- Front housing of a servo drive, 60 wide, 183 high, 74 deep. Datum: front left bottom corner (x right, y back, z up, mm).
- Behind: a casting with lugs at the right wall, z 21.5 and 161.8; M2.5 threads at right (y 72.5, z 92) and left (68, 173.5), the left one through a cover's tongue. At the right one the casting is cut back to x 57.95, as far as y 79 and from z 79.7 to 104.3, for a tab on the housing's rim. Earth tab, 25 × 15, in the lower left corner; behind it a strip of the side cover closes that corner, all the way back to the rim, and keeps fingers out.
- Sockets at x 46.1: D-subs at z 96.3 and 46.4, encoder 20.3. Mini-USB at x 50.4, z 131.7.
- Display board: front face y 10.5, 2.9 screws at x 8.5 and 51.5, z 156.3; digits z 167, four keys z 149.5.
- Lid above z 140.5, pivoting at y −0.8, z 180.5; it must stay shut.
- Terminal door: x 0 to 26, z 24 to 110.5, pivoting at x 2.8, y 2.4.
- Nine wires from the left, 8.25 apart about z 67.
- Mains inside: finger-safe, ventilated. 50,000 a year.

One moulding has to locate sockets, display, lid and door against each other, so I make it a single open box in flame-retardant PC-ABS. Four slides form straight outer sides with their vents, notches and eleven shallow grooves; only the inside has draft, 0.5°. The side walls grow from 2 mm at the rim to 2.6 at the front, which is 2.4 thick.

Under the lid the front is set back 2.5 mm, and two bosses take the display's screws. Lid and door turn on cones with flanks at 40° to the axis, 2.5 mm across and 1 long, so both snap on and slip off if forced. Two leaves, 1.7 mm thick, carry small nibs that hold the lid shut. The door shuts on a ledge, and a keeper holds its catch.

Each wire has its own 4.5 mm notch, too narrow for a finger. The vents in roof and floor are 2.4 mm wide. The right wall has notches for the casting's lugs, so one countersunk screw on each side is enough.

CAD program (FreeCAD, mm):

```python
"""Front shell."""

import math
import FreeCAD as App
import Part
from FreeCAD import Vector

SUNK_HEAD = 5.6
SUNK_HOLE = 2.8
BOARD_T = 1.6
WIDTH = 60
HEIGHT = 183
SEAM = 74
WALL, FRONT_T, PLASTIC_DRAFT, GAP, EDGE_R = 2, 2.4, 0.5, 0.2, 0.6
ROOT_R, LID_ROOT_R = 1, 0.5  # inside corners of the mouldings
GROOVES, GROOVE_FIRST, GROOVE_PITCH, GROOVE_W, GROOVE_DEPTH = 11, 23, 4.5, 2, 0.5
LID_FROM = 140.5
LID_T = 1.5
BEZEL_Y = 2.5
LID_PIVOT = (-0.8, 180.5)
LID_LUG_T, LID_LUG_R, LID_WEB = 4.7, 1.5, (171, 177.3)  # hinge lugs and their gussets
DETENT_AT = (LID_PIVOT[0], 147)
DETENT_L = 13.5
DETENT_T = 1.7
DETENT_NIB = 0.7
DOOR_W = 26
DOOR_FROM = 24
DOOR_TO = 110.5
DOOR_PIVOT = (2.8, 2.4)
THRUST_R = 1.8
END_PLAY = 0.05
PIVOT_D = 2.5
PIVOT_L = 1
PIVOT_CONE = 40
CATCH_X = (9, 19)
KEEPER_Y = 10.4
DOOR_RECESS, WIRE_GAP, WIRE_NOTCH = 6.1, 13, 4.5  # the wires reach the terminals from the left, through a comb that keeps fingers out
TAB_W = 25
TAB_H = 15
TAB_GAP = 0.3
SOCKET_X = 46.1
WINDOW_ACROSS = 17.4
DSUB_44, DSUB_15 = (96.3, 47.04, 38.4), (46.4, 24.99, 16.3)  # IEC 60807 shells B and E: height, post pitch, nose length
FIREWIRE_Z, USB_Z, USB_FACE = 20.3, 131.7, 0.5
USB_TONGUE, USB_TONGUE_Y = (USB_Z - 6.3, USB_Z + 6.3), USB_FACE + 1  # the board reaches into the front wall with that socket
SHELL_SCREW, SHELL_TAB, LUGS = (72.5, 92), (2.7, 24), (21.5, 161.8)
DIGITS_Z, DIGITS, KEYS_Z, KEY_PITCH = 167, (46, 14, 7), 149.5, 11  # under the lid
DISPLAY_Y = 10.5
DISPLAY_SCREWS = (8.5, 51.5)
DISPLAY_SCREW_Z = 156.3
VENTS, VENT_W, VENT_PITCH = 8, 2.4, 6  # in top and bottom
PARTING = 33.4
BASE_T = 4
ROOT = PARTING + BASE_T
CONTROL_X = ROOT + 15 + BOARD_T
SHARED_POST = (68, 173.5)
POLE_PITCH, STRIP_AT = 8.25, (17, 67)  # terminal strip
TERMINALS = ["L", "N", "P+", "D", "C", "U", "V", "W", "PE"]  # from the top down


def block(x0, x1, y0, y1, z0, z1):
    return Part.makeBox(x1 - x0, y1 - y0, z1 - z0, Vector(x0, y0, z0))


def prism(points, way):
    """A polygon drawn out by the vector way."""
    return Part.Face(Part.makePolygon(points + points[:1])).extrude(way)


def slot(start, end, width, way):
    """A slot between two centres, drawn out by the vector way."""
    along = (end - start).normalize() * (width / 2)
    across = along.cross(way).normalize() * (width / 2)
    outline = [
        Part.Arc(start + across, start - along, start - across),
        Part.LineSegment(start - across, end - across),
        Part.Arc(end - across, end + along, end + across),
        Part.LineSegment(end + across, start + across),
    ]
    return Part.Face(Part.Wire([curve.toShape() for curve in outline])).extrude(way)


def rounded(x0, x1, y0, y1, r, z):
    """Outline of a rectangle with round corners, at the height z."""
    up = Vector(0, 0, 1)
    return Part.Wire([
        Part.makeLine(Vector(x0 + r, y0, z), Vector(x1 - r, y0, z)),
        Part.makeCircle(r, Vector(x1 - r, y0 + r, z), up, 270, 360),
        Part.makeLine(Vector(x1, y0 + r, z), Vector(x1, y1 - r, z)),
        Part.makeCircle(r, Vector(x1 - r, y1 - r, z), up, 0, 90),
        Part.makeLine(Vector(x1 - r, y1, z), Vector(x0 + r, y1, z)),
        Part.makeCircle(r, Vector(x0 + r, y1 - r, z), up, 90, 180),
        Part.makeLine(Vector(x0, y1 - r, z), Vector(x0, y0 + r, z)),
        Part.makeCircle(r, Vector(x0 + r, y0 + r, z), up, 180, 270),
    ])


def lean(depth, draft):
    """How far a drafted wall moves in over its depth."""
    return depth * math.tan(math.radians(draft))


def drafted(x0, x1, y0, y1, r, depth, angle, blend):
    """A rounded rectangle drawn out upwards, with walls that lean in by the angle and a blend round the far end."""
    d = lean(depth, angle)
    solid = Part.makeLoft([rounded(x0, x1, y0, y1, r, 0), rounded(x0 + d, x1 - d, y0 + d, y1 - d, r - d, depth)], True, True)
    return solid.makeFillet(blend, [e for e in solid.Edges if e.CenterOfMass.z > depth - 0.01])


SIDE_T = WALL + lean(SEAM - FRONT_T, PLASTIC_DRAFT)  # the shell's side walls at their root
KEY_XS = [WIDTH / 2 + (k - 1.5) * KEY_PITCH for k in range(4)]
POLE_ZS = [STRIP_AT[1] + (4 - k) * POLE_PITCH for k in range(len(TERMINALS))]
SHELL_VENTS = [20 + k * VENT_PITCH for k in range(VENTS)]


def countersink(at, way):
    """Seat of an ISO 10642 M2.5 screw whose head is flush at the point."""
    head, hole = SUNK_HEAD / 2, SUNK_HOLE / 2
    seat = Part.makeCone(head, hole, head - hole, at, way)
    return seat.fuse(Part.makeCylinder(hole, WALL + 0.3 - (head - hole), at + way * (head - hole), way))


def shell_room():
    rooms = []  # under the lid the front wall is set back, so there the room is shorter
    for front, top in ((BEZEL_Y + WALL, HEIGHT - WALL), (FRONT_T, LID_FROM - GAP - 2 * WALL + SIDE_T)):
        room = drafted(WALL, WIDTH - WALL, WALL, top, ROOT_R + 0.8, SEAM - front, PLASTIC_DRAFT, ROOT_R)
        room.rotate(Vector(0, 0, 0), Vector(1, 0, 0), 90)
        room.translate(Vector(0, SEAM, 0))
        rooms.append(room)
    return rooms[0].fuse(rooms[1]).removeSplitter()


def socket_windows():
    depth = BEZEL_Y + WALL
    way = Vector(0, depth, 0)
    windows = []
    for z, pitch, _ in (DSUB_44, DSUB_15):
        across, high = WINDOW_ACROSS / 2, (pitch + 8) / 2
        window = block(SOCKET_X - across, SOCKET_X + across, 0, depth, z - high, z + high)
        windows.append(window.makeFillet(0.5, [e for e in window.Edges if e.BoundBox.YLength > 1]))
    firewire = ((-8.2, -5), (4.4, -5), (7.2, -2.3), (10, -2.3), (10, 2.3), (7.2, 2.3), (4.4, 5), (-8.2, 5), (-8.2, 2.3), (-10, 2.3), (-10, -2.3), (-8.2, -2.3))
    windows.append(prism([Vector(SOCKET_X + x, 0, FIREWIRE_Z + z) for x, z in firewire], way))
    usb = ((-2.9, -4.5), (1.4, -4.5), (3.2, -3.3), (3.2, 3.3), (1.4, 4.5), (-2.9, 4.5))
    windows.append(prism([Vector(CONTROL_X - BOARD_T - 2 + x, 0, USB_Z + z) for x, z in usb], way))
    across, high = (DIGITS[0] + 0.6) / 2, (DIGITS[1] + 0.6) / 2
    windows.append(block(WIDTH / 2 - across, WIDTH / 2 + across, 0, depth, DIGITS_Z - high, DIGITS_Z + high))
    windows += [Part.makeCylinder(2.2, depth, Vector(x, 0, KEYS_Z), Vector(0, 1, 0)) for x in KEY_XS]
    return windows


def tongue_pocket():
    return block(CONTROL_X - BOARD_T - 0.8, CONTROL_X + 0.4, USB_TONGUE_Y - 0.3, FRONT_T + ROOT_R, USB_TONGUE[0] - 0.3, USB_TONGUE[1] + 0.3)


def shell_vents(z):
    x, length = (42.5, 24) if z == 0 else (WIDTH / 2, 44)
    way = Vector(0, 0, SIDE_T if z == 0 else -SIDE_T)
    reach = (length - VENT_W) / 2
    return [slot(Vector(x - reach, y, z), Vector(x + reach, y, z), VENT_W, way) for y in SHELL_VENTS]


def pivot_pin(at, way, length=PIVOT_L):
    return Part.makeCone(PIVOT_D / 2, PIVOT_D / 2 - lean(length, PIVOT_CONE), length, at, way)


def display_pins():
    """Pilot holes for the display board's thread-forming screws."""
    return [Part.makeCone(1.16, 1.1, DISPLAY_Y - BEZEL_Y - 1, Vector(x, DISPLAY_Y, DISPLAY_SCREW_Z), Vector(0, -1, 0)) for x in DISPLAY_SCREWS]


def lid_lug(x, way):
    y, z = LID_PIVOT
    lug_front, lug_back = y - LID_LUG_R, y + LID_LUG_R
    eye = Part.Arc(Vector(x, lug_back, z), Vector(x, y, z + LID_LUG_R), Vector(x, lug_front, z))
    web = Part.makePolygon([
        Vector(x, lug_front, z),
        Vector(x, lug_front, LID_WEB[1] - 1),
        Vector(x, BEZEL_Y, LID_WEB[0]),
        Vector(x, BEZEL_Y, LID_WEB[1]),
        Vector(x, lug_back, LID_WEB[1]),
        Vector(x, lug_back, z),
    ])
    return Part.Face(Part.Wire([eye.toShape(), web])).extrude(Vector(-way * LID_LUG_T, 0, 0))


def detent_leaf(x, way):
    y, z = DETENT_AT
    top = z + DETENT_L
    leaf_front, leaf_back = y - LID_LUG_R, y + LID_LUG_R
    slant = LID_LUG_R * math.sqrt(0.5)
    outline = [
        Part.Arc(Vector(x, leaf_back, z), Vector(x, y, z - LID_LUG_R), Vector(x, leaf_front, z)).toShape(),
        Part.makeLine(Vector(x, leaf_front, z), Vector(x, leaf_front, top)),
        Part.Arc(Vector(x, leaf_front, top), Vector(x, y - slant, top + slant), Vector(x, y, top + LID_LUG_R)).toShape(),
        Part.makePolygon([
            Vector(x, y, top + LID_LUG_R),
            Vector(x, BEZEL_Y, top + LID_LUG_R),
            Vector(x, BEZEL_Y, top - LID_LUG_R),
            Vector(x, leaf_back, top - LID_LUG_R),
            Vector(x, leaf_back, z),
        ]),
    ]
    return Part.Face(Part.Wire(outline)).extrude(Vector(-way * DETENT_T, 0, 0))


def make_front_shell():
    px, py = DOOR_PIVOT
    shell = Part.makeBox(WIDTH, SEAM, HEIGHT)
    shell = shell.makeFillet(EDGE_R, [e for e in shell.Edges if e.BoundBox.YLength > 1 or (e.BoundBox.ZLength > 1 and e.CenterOfMass.y < 1)])
    # set back under the lid
    setback = block(0, WIDTH, -1, BEZEL_Y, LID_FROM - GAP, HEIGHT + 1)
    setback = setback.makeFillet(LID_ROOT_R, [e for e in setback.Edges if e.BoundBox.XLength > 1 and e.CenterOfMass.y > 0 and e.CenterOfMass.z < LID_FROM])
    shell = shell.cut(setback)
    shell = shell.cut(shell_room())
    shell = shell.cut(socket_windows())
    shell = shell.cut(tongue_pocket())

    # door opening, with the ledge that the door shuts on, and a notch for each wire
    shell = shell.fuse(block(DOOR_W - 2, DOOR_W + 1.5, WALL, 2 * WALL, DOOR_FROM + 8, DOOR_TO - 8)).removeSplitter()
    shell = shell.cut(block(0, DOOR_W, 0, WALL, DOOR_FROM, DOOR_TO))
    shell = shell.cut(block(0, DOOR_W - 2, 0, DOOR_RECESS, DOOR_FROM, DOOR_TO))
    notch_r = WIRE_NOTCH / 2
    shell = shell.cut([slot(Vector(0, notch_r, z), Vector(0, WIRE_GAP - notch_r, z), WIRE_NOTCH, Vector(SIDE_T, 0, 0)) for z in POLE_ZS])
    added = [block(CATCH_X[0] - 1, CATCH_X[1] + 3, WALL, KEEPER_Y, DOOR_TO, DOOR_TO + WALL)]  # keeper of the catch
    for z, way in ((DOOR_FROM, 1), (DOOR_TO, -1)):
        added.append(block(1, px + 2, 1, py + 2, *sorted((z, z - way * WALL))))
        added.append(pivot_pin(Vector(px, py, z), Vector(0, 0, way)))
    added.append(Part.makeCylinder(THRUST_R, GAP - END_PLAY, Vector(px, py, DOOR_FROM)))
    shell = shell.fuse(added).removeSplitter()
    shell = shell.cut(block(0, TAB_W + TAB_GAP, 0, SEAM, 0, TAB_H + TAB_GAP))  # open all the way back, for the earth tab and the side cover's strip behind it

    added = []
    for x, way in ((LID_T + GAP, -1), (WIDTH - LID_T - GAP, 1)):  # hinge lugs of the lid, and the leaves of its detent
        added.append(lid_lug(x, way))
        added.append(pivot_pin(Vector(x, *LID_PIVOT), Vector(way, 0, 0)))
        added.append(detent_leaf(x, way))
        added.append(pivot_pin(Vector(x, *DETENT_AT), Vector(way, 0, 0), DETENT_NIB))
    for x in DISPLAY_SCREWS:  # bosses of the display board
        added.append(Part.makeCone(3.1, 3, DISPLAY_Y - BEZEL_Y - WALL + 0.2, Vector(x, BEZEL_Y + WALL - 0.2, DISPLAY_SCREW_Z), Vector(0, 1, 0)))
    shell = shell.fuse(added).removeSplitter()
    shell = shell.cut(display_pins())

    grooves = []
    flank = GROOVE_DEPTH / math.tan(math.radians(70))
    for k in range(GROOVES):
        y = GROOVE_FIRST + k * GROOVE_PITCH
        grooves.append(prism([
            Vector(WIDTH, y - GROOVE_W / 2, 0),
            Vector(WIDTH, y + GROOVE_W / 2, 0),
            Vector(WIDTH - GROOVE_DEPTH, y + GROOVE_W / 2 - flank, 0),
            Vector(WIDTH - GROOVE_DEPTH, y - GROOVE_W / 2 + flank, 0),
        ], Vector(0, 0, HEIGHT)))
    shell = shell.cut(grooves)
    shell = shell.fuse(block(WIDTH - WALL, WIDTH, SEAM, SEAM + SHELL_TAB[0], SHELL_SCREW[1] - SHELL_TAB[1] / 2, SHELL_SCREW[1] + SHELL_TAB[1] / 2)).removeSplitter()
    shell = shell.cut([block(WIDTH - SIDE_T, WIDTH, SEAM - 3.3, SEAM, z - 2.8, z + 2.8) for z in LUGS])
    shell = shell.cut([
        countersink(Vector(WIDTH, *SHELL_SCREW), Vector(-1, 0, 0)),
        countersink(Vector(0, *SHARED_POST), Vector(1, 0, 0)),
        *shell_vents(0),
        *shell_vents(HEIGHT),
    ])
    return shell.removeSplitter()


result = make_front_shell()
Part.show(result)
```
